Where the supply cable enters the wiring room of a fan motor, the opening has to be sealed against coolant spray and fine chips (IP44), and the cable eased round its bend. Yearly need is 50,000.

Measure from the cable's axis and from the outside of the room's wall, which is round, 40 mm in radius and 2.2 to 2.8 mm thick. The cable's jacket is 5.4 mm across. It passes an open notch in the wall, 9 mm wide at the room's floor and 9.6 mm at the open edge. The floor lies 4.1 mm to one side of the axis. A screwed cover closes the notch 4.1 mm to the other side; its inner lip has a gap 14 mm wide here. Inside, a cable clamp begins 9.7 mm from the wall's outside and takes all pull.

The cable turns sharply just outside the wall. An electrician must be able to lift cable and seal out together once the cover is off. Air reaches 40 °C.

Rubber can seal the notch, the cover and the cable at once if each squeezes it. The body is 9.4 mm high in an 8.2 mm space, so the cover presses it by 1.2 mm, or 13%. Its neck is 10.6 mm wide in a notch of 9 to 9.6 mm. The 4.8 mm bore stretches over the 5.4 mm jacket.

Grooves 2.8 mm wide take the wall at its thickest. The lips on both sides of it are 13 mm wide, so they overlap the notch's edges and keep the grommet from sliding in or out. It slides into the open notch with the cable already in it, so no plug has to pass a hole.

A sleeve reaches 9 mm beyond the outer lip. It thins from 7.6 to 6.8 mm across, so it gives more toward its end and spreads the cable's bend.

Moulded EPDM stands water and warmth but swells in mineral oil, so coolant is to be tested.

The model, in FreeCAD:

```python
"""Grommet. Slides into the notch, grips the wall on both sides and the cable within. The origin is on the cable's axis, at the wall's outside."""

from math import radians, tan
import FreeCAD as App
import Part
from FreeCAD import Vector

FLANGE_D = 80
FLANGE_WALL = 2.5
FLOOR = 10.5
DRAFT = 2
CABLE_Z = 6.4
LID_AT = 2.3
SLEEVE_L = 9
SLEEVE_D = 7.6
GROMMET_W, GROMMET_NECK, GROMMET_L, GROMMET_LIP, GROMMET_BORE, GROMMET_SQUEEZE = 13, 10.6, 7, 1.8, 4.8, 1.2


def lean(height, angle=DRAFT):
    """How far a drafted wall moves over that height."""
    return height * tan(radians(angle))


r, low, high = FLANGE_D / 2, LID_AT - GROMMET_SQUEEZE - CABLE_Z, FLOOR - CABLE_Z
wall = FLANGE_WALL + lean(FLOOR - LID_AT)
height = high - low

grooves = Part.makeCylinder(r, height, Vector(0, -r, low))
grooves = grooves.cut(Part.makeCylinder(r - wall, height, Vector(0, -r, low)))
grooves = grooves.cut(Part.makeBox(GROMMET_NECK, FLANGE_D, height, Vector(-GROMMET_NECK / 2, -r, low)))

back = GROMMET_LIP - GROMMET_L
grommet = Part.makeBox(GROMMET_W, GROMMET_L, height, Vector(-GROMMET_W / 2, back, low))
corners = [e for e in grommet.Edges if e.BoundBox.ZLength > height / 2]
grommet = grommet.makeFillet(0.6, corners)
grommet = grommet.cut(grooves)

along = Vector(0, 1, 0)
sleeve = Part.makeCone(SLEEVE_D / 2, SLEEVE_D / 2 - 0.4, SLEEVE_L, Vector(0, GROMMET_LIP, 0), along)
bore = Part.makeCylinder(GROMMET_BORE / 2, GROMMET_L + SLEEVE_L + 2, Vector(0, back - 1, 0), along)
grommet = grommet.fuse(sleeve).cut(bore).removeSplitter()

result = grommet
Part.show(result)
```
